Your part is a free-running reduction gear that doubles as a thrust block in a steering servo. It turns on a 1.4 mm steel shaft at up to 1,200 rpm.

With its underside at z = 0: a fixed boss, 3.6 mm across, lies at z −0.02 below it. The output gear's underside lies at z 4.0 above, with a 1.72 mm hole mouth at its middle. When someone presses the horn on, 50 N comes down from there and must reach the boss.

It is driven at 3.7:1 by an acetal pinion, 10 teeth, module 0.3, shift +0.5, spanning z −0.4 to 1.3. It drives, at 3.375:1, a glass-filled wheel with 27 teeth, module 0.4, shift −0.22, from z 1.5 to 3.6. Both are on one axis 7.145 mm away; pressure angle 20°. The room is 11.9 mm wide. Stall torque is 24 mN m, 30 on a fresh battery. Greased; 200,000 a year.

Thrust sets the height. The gear is 3.95 mm tall, 0.05 mm short of the output gear, so it runs free until someone pushes. Then a hub 2.4 mm across meets the output gear around its 1.72 mm hole: 2.2 mm² for 50 N, or 23 MPa. Acetal bears about 65.

The ratios give a 37-tooth wheel, 1.1 mm thick and 11.6 mm across, and an 8-tooth pinion. The pinion's shift of +0.6 avoids undercut. At stall its teeth carry 24 mN m / 1.50 mm = 16 N. On a fresh battery the wheel's roots come near acetal's limit by estimate, so that case needs a test.

The hub stands 0.15 mm above the pinion, which keeps the thrust off the tooth ends. The bore is 1.44 mm.

The gear is moulded through three gates in wells under the wheel. The wells begin 2.1 mm from the axis, outside the boss's 1.8 mm radius, so the thrust face stays whole.

The part in CadQuery (millimetres):

```python
"""Second gear."""

import math
import cadquery as cq


class Teeth:
    def __init__(self, count, shift, foot_d, tip_d):
        self.count, self.shift, self.foot_d, self.tip_d = count, shift, foot_d, tip_d


class Mesh:
    def __init__(self, module, pinion, wheel, width, way):  # way: from the pinion to its wheel, in degrees
        self.module, self.pinion, self.wheel, self.width, self.way = module, pinion, wheel, width, way


RUNNING_PLAY = 0.04  # on the diameter of each bearing on steel; ground core pins form the bores, and are fitted to 0.01
SMALL_LEAD_IN = 0.15
DECK_Z = 18.2
FIRST = Mesh(0.2, Teeth(10, 0.5, 1.88, 2.56), Teeth(57, -0.8, 10.87, 11.5), 0.8, 0)  # motor to first gear
SECOND = Mesh(0.3, Teeth(10, 0.5, 2.82, 3.85), Teeth(37, -0.22, 10.62, 11.6), 1.1, 0)
THIRD = Mesh(0.4, Teeth(8, 0.6, 2.98, 4.34), Teeth(27, -0.22, 10.24, 11.5), 2.1, 180)
PRESSURE_ANGLE = math.radians(20)
THINNING = 0.015  # off each tooth; with the shifts it leaves 0.03 to 0.04 of backlash at these centres
FLANK_POINTS = 6
DECK_GAP = 0.3
WHEEL_GAP = 0.4
END_PLAY = 0.1
FIRST_Z = DECK_Z + DECK_GAP
SECOND_Z = FIRST_Z + FIRST.width + WHEEL_GAP
THIRD_Z = SECOND_Z + SECOND.width + WHEEL_GAP
OUTPUT_Z = THIRD_Z + THIRD.width + WHEEL_GAP
THRUST_D, THRUST_H = 2.4, 0.15
WELL_D, WELL_DEPTH, WELL_R, WELLS, WELL_ANGLE = 1.2, 0.3, 2.7, 3, 60  # each gate breaks off in a well, below the running face
POT_SHAFT_D = 1.4


def seat(d, depth):
    """A full round seat or bearing from z = 0 upward, without draft."""
    return (
        cq.Workplane("XZ")
        .polyline([(0, 0), (d / 2 + SMALL_LEAD_IN, 0), (d / 2, SMALL_LEAD_IN), (d / 2, depth), (0, depth)])
        .close()
        .revolve(360, (0, 0), (0, 1))
    )


def gear_outline(mesh, teeth, first_tooth):
    """Involute spur teeth with full round roots; the first points that many degrees from +x."""
    pitch_r = mesh.module * teeth.count / 2
    base_r = pitch_r * math.cos(PRESSURE_ANGLE)
    thickness = mesh.module * (math.pi / 2 + 2 * teeth.shift * math.tan(PRESSURE_ANGLE)) - THINNING

    def involute(angle):
        return math.tan(angle) - angle

    def flank_angle(r):
        return math.acos(min(base_r / r, 1))

    def half_tooth(r):
        return thickness / (2 * pitch_r) + involute(PRESSURE_ANGLE) - involute(flank_angle(r))

    def point(r, angle):
        return (r * math.cos(angle), r * math.sin(angle))

    foot_r, tip_r = teeth.foot_d / 2, teeth.tip_d / 2
    radii = [foot_r + (tip_r - foot_r) * (k / (FLANK_POINTS - 1)) ** 1.5 for k in range(FLANK_POINTS)]
    step = 2 * math.pi / teeth.count

    # the root arc leaves the flank at its tangent; root_r is the arc's deepest point
    half_gap = step / 2 - half_tooth(foot_r)
    turn = math.pi / 2 - half_gap - flank_angle(foot_r)
    root_r = foot_r * (math.cos(half_gap) - math.sin(half_gap) * math.tan(turn / 2))

    start = math.radians(first_tooth)
    outline = cq.Workplane("XY").moveTo(*point(foot_r, start - half_tooth(foot_r)))
    for at in (start + k * step for k in range(teeth.count)):
        rising = [point(r, at - half_tooth(r)) for r in radii]
        falling = [point(r, at + half_tooth(r)) for r in reversed(radii)]
        outline = (
            outline.spline(rising[1:], includeCurrent=True)
            .lineTo(*falling[0])
            .spline(falling[1:], includeCurrent=True)
            .threePointArc(point(root_r, at + step / 2), point(foot_r, at + step - half_tooth(foot_r)))
        )
    return outline.close()


def pinion_outline(mesh):
    """A tooth points at the wheel."""
    return gear_outline(mesh, mesh.pinion, mesh.way)


def wheel_outline(mesh):
    """A gap faces the pinion."""
    return gear_outline(mesh, mesh.wheel, mesh.way + 180 + 180 / mesh.wheel.count)


def gate_well():
    """From z = 0 upward."""
    return cq.Solid.makeCone(WELL_D / 2, WELL_D / 2 - WELL_DEPTH / 3, WELL_DEPTH)


driven = SECOND
driving = THIRD
height = OUTPUT_Z - SECOND_Z - END_PLAY / 2
shaft_d = POT_SHAFT_D

wells = (
    cq.Workplane("XY")
    .polarArray(WELL_R, WELL_ANGLE, 360, WELLS)
    .eachpoint(lambda loc: gate_well().moved(loc))
)

result = (
    wheel_outline(driven)
    .extrude(driven.width)
    .union(pinion_outline(driving).extrude(height - THRUST_H))
    .union(cq.Workplane("XY").circle(THRUST_D / 2).extrude(height))
    .cut(wells)
    .cut(seat(shaft_d + RUNNING_PLAY, height))
)
```
